Design the piece that carries two folding rotor blades on a drone's motor. Measure from the motor's top face, on the rotor's axis.

- The motor has a 16 mm pilot and four M4 threads at (±12, ±11).
- The blades hinge at x = ±38 on shoulder screws 8 × 30, put in from below, with heads 13 across and 5.5 high. The motor's cover lies 4 below the datum under them.
- Each blade root is 13 thick and 34 wide, rounded about its hinge, with a 1 mm washer above and below.
- A 6 mm plate closes the top and is clamped by the same M4 screws. The shoulder should end 0.1 under the plate's top.
- Blades fold to just over 90° either way and must stop there.
- Each blade pulls outward with 8 kN. Thrust is 430 N, torque 23 N m.
- 1,600 a year.

Pilot and hinge holes decide how true the rotor runs, so both are cut in one milling set-up, from 6061-T6 flat bar. The motor screws' 4.5 mm clearance holes are drilled in the same set-up. A second set-up sinks the screw heads.

The base is 110 × 38 mm and 13 mm thick. A centre block rises 15 mm more, the height of a blade root and two washers, so the M4 screws clamp the top plate solidly without squeezing the blades. The block ends at x = ±20.5, 0.5 mm short of the round roots, and a blade's straight side meets it just past 90°.

The heads are sunk 3.9 mm. That puts the end of the 30 mm shoulder 0.1 mm under the plate's top, and leaves the heads 2.4 mm above the motor's cover.

Base and plate share each blade's pull. With 4 kN on 8 × 9.1 mm of hole, the bearing pressure is 55 MPa. The corners are rounded 14 mm, and the hub is anodised.

The part in CadQuery (millimetres):

```python
"""Blade hub."""

import cadquery as cq


def both(points):
    """Points of a plan, and their mirror images in x."""
    return [(s * x, y) for x, y in points for s in (1, -1)]


def four(x, y):
    return both([(x, y), (x, -y)])


CLEAR = {3: 3.4, 4: 4.5, 5: 5.5, 6: 6.6}
WASHER_T = 1
PIN_D = 8
HUB_Z = 108
BLADE_X = 38
HUB_T = 13
HUB_W = 38
HUB_BLOCK = 20.5
BLADE_ROOT_T = 13
PLATE_T = 6
PILOT_D = 16
SHOULDER_L, SHOULDER_HEAD_BORE, BLADE_PINCH = 30, 13.5, 0.1  # a blade pulls with 8 kN; its nut seats on the bolt's shoulder, just under the plate's top
HUB_SCREWS = four(12, 11)
PLATE_Z = HUB_Z + HUB_T + 2 * WASHER_T + BLADE_ROOT_T
SHOULDER_SEAT = PLATE_Z + PLATE_T - BLADE_PINCH - SHOULDER_L - HUB_Z

block = (
    cq.Workplane("XY")
    .workplane(offset=HUB_T)
    .rect(2 * HUB_BLOCK, HUB_W)
    .extrude(PLATE_Z - HUB_Z - HUB_T)
)

hub = (
    cq.Workplane("XY")
    .rect(2 * (BLADE_X + 17), HUB_W)
    .extrude(HUB_T)
    .edges("|Z")
    .fillet(14)
    .union(block)  # its ends stop the blades
    .faces("<Z")
    .workplane(origin=(0, 0, 0))
    .hole(PILOT_D)
    .pushPoints(HUB_SCREWS)
    .hole(CLEAR[4])
    .pushPoints(both([(BLADE_X, 0)]))
    .cboreHole(PIN_D, SHOULDER_HEAD_BORE, SHOULDER_SEAT)
)

result = hub
```
